Two of these links, one on each side, carry the push and pull of a robot's elbow drive from a pair of rockers to the forearm. Each joins two 6 mm pins whose centres are 91 mm apart, beside parts that reach 10 mm from the arm's middle plane and inside arm plates that begin at 25 mm. When the elbow is blocked each link takes 1450 N either way; the pins swing slowly under load, in rain and dust, without regular greasing, and 440 links are needed a year.

A straight flat bar is enough here, because the load runs along the line of the pins. I cut it by laser from 5 mm 6061 and anodise it.

Aluminium should not run on a steel pin at this pressure. Each end therefore has an 8 mm seat, drilled and reamed after the laser, for a flanged bronze bush with a dry lining. On 6 x 6 mm the bush bears 1450 / 36 = 40 MPa. Its flange keeps the link off the parts beside it.

The ends are rounded to 6.5 mm radius, so 2.5 mm of metal stays round each seat. There the section is 5 x 5 mm, and the pull gives 58 MPa. For the push, the 13 x 5 mm bar buckles at about 11 kN, more than seven times the load. With its bush the link ends about 16 mm from the middle, so the pin's clips have room before the plates.

The model, in CadQuery:

```python
"""Elbow link, lying flat. The origin is on one pin's axis, in the link's lower face, not in the arm's middle plane."""

import cadquery as cq

LINK_L = 91
LINK_T = 5
lead = 0.4

result = (
    cq.Workplane("XY")
    .center(LINK_L / 2, 0)
    .slot2D(LINK_L + 2 * 6.5, 2 * 6.5)
    .extrude(LINK_T)
    .faces(">Z")
    .workplane(origin=(0, 0, LINK_T))
    .pushPoints([(0, 0), (LINK_L, 0)])
    .cskHole(8, 8 + 2 * lead, 90)
)
```
